Please design the rear wall of a hot plate's drip tray. It also carries the lid's hinges and stops the open lid at 110°.

Datum: hinge face at y = 0 (y rearward), pin level at z = 0, middle of the width at x = 0. The pin runs at y = 5.5. The tray is 220 mm wide; its rim is at z = -0.5 and its underside at z = -29, and your part is welded to it. Two hinge leaves fix with M4 screws at x = ±47.5 and ±72.5, z = -12.5, and an M4 earth screw goes in at x = 88 on the same level. Shut, the lid's flat rear face lies at y = 0 and reaches 17 mm above the pin before its bend.

The lid weighs 12 N, with its centre 110 mm from the pin. Allow for a 20 N push at its edge, 235 mm out. Solvent and heat reach the part. 300 a year.

One piece of 4 mm stainless steel 304, laser cut and folded once, serves as wall, hinge seat and stop. The thickness gives the M4 screws 4 mm of thread without nuts inside the tray.

The wall is 220 × 28.5 mm. In the middle a flange 70 mm wide folds to the rear, with its top at z = -0.5 and its tip 23 mm behind the hinge face. There it meets the lid's rear face at 110°, with a lever of 16.6 mm about the pin.

Push and weight make 4.7 + 0.6 = 5.3 N m, so the tip bears 320 N. At 25 mm from the wall, on a section of 70 × 4²/6 = 187 mm³, that is 43 MPa, well below yield. The bend has a 5 mm inner radius and 4 mm reliefs at both ends, which stay 6.5 mm clear of the nearest threads. The tip's corners are rounded to 3 mm.

The model, in build123d:

```python
"""Stop bar. The tray's rear wall: hinge face on y = 0, hinge pin at z = 0. The open lid leans on its flange."""

from math import cos, radians, sin
from build123d import *

BASE_H = 130
FOOT_H = 15
POST_H = 20
TRAY_W = 220
BOND_X = 88
LID_H = 47
LID_GAP = 22
HINGE_W = 40
KNUCKLE_R = 5.5
HINGE_HOLES = 25
HINGE_X = 60
HINGE_GAP = 0.5  # from the pin's level down to the tray's rim, and up to the lid's rear face
BAR_T, BAR_BEND = 4, 5  # sheet thickness and inner bend radius
LID_OPEN = 110
STOP_W = 70
DECK_Z = FOOT_H + BASE_H
TRAY_Z = DECK_Z + POST_H
LID_Z = DECK_Z + LID_GAP + LID_H
HINGE_Z = LID_Z - HINGE_W / 2
TRAY_H = HINGE_Z - HINGE_GAP - TRAY_Z
STOP_OUT = KNUCKLE_R - (KNUCKLE_R + HINGE_GAP * sin(radians(LID_OPEN))) / cos(radians(LID_OPEN))
HINGE_SCREW_XS = [s * HINGE_X + h * HINGE_HOLES / 2 for s in (-1, 1) for h in (-1, 1)]
LID_TAPS, TRAY_TAPS = [[(x, s * HINGE_HOLES / 2) for x in HINGE_SCREW_XS + [BOND_X]] for s in (1, -1)]


def folded(points, t, radius):
    """Section of a sheet whose outer face runs anticlockwise through the points."""
    with BuildSketch() as section:
        with BuildLine():
            Polyline(*points)
            offset(amount=t, side=Side.LEFT, kind=Kind.INTERSECTION)
        make_face()
        for corner in points[1:-1]:
            fillet(section.vertices().sort_by_distance(corner)[1], radius)
            fillet(section.vertices().sort_by_distance(corner)[0], radius + t)
    return section.sketch


root = -HINGE_GAP - 1.5 * BAR_T - BAR_BEND
stop = folded([(STOP_OUT, -HINGE_GAP), (-BAR_T, -HINGE_GAP), (-BAR_T, root)], BAR_T, BAR_BEND)
with BuildPart() as bar:
    with BuildSketch(Plane.XZ):
        with Locations((0, -HINGE_GAP - TRAY_H / 2)):
            Rectangle(TRAY_W, TRAY_H)
        RectangleRounded(STOP_W + 2 * BAR_T, -2 * root, BAR_T / 2, mode=Mode.SUBTRACT)  # bend reliefs
        with Locations(TRAY_TAPS):
            Circle(4 / 2, mode=Mode.SUBTRACT)
    extrude(amount=BAR_T)
    with BuildSketch(Plane.YZ):
        add(stop)
    extrude(amount=STOP_W / 2, both=True)
    fillet(bar.edges().filter_by(Axis.Z).group_by(Axis.Y)[-1], 3)

result = bar.part
```
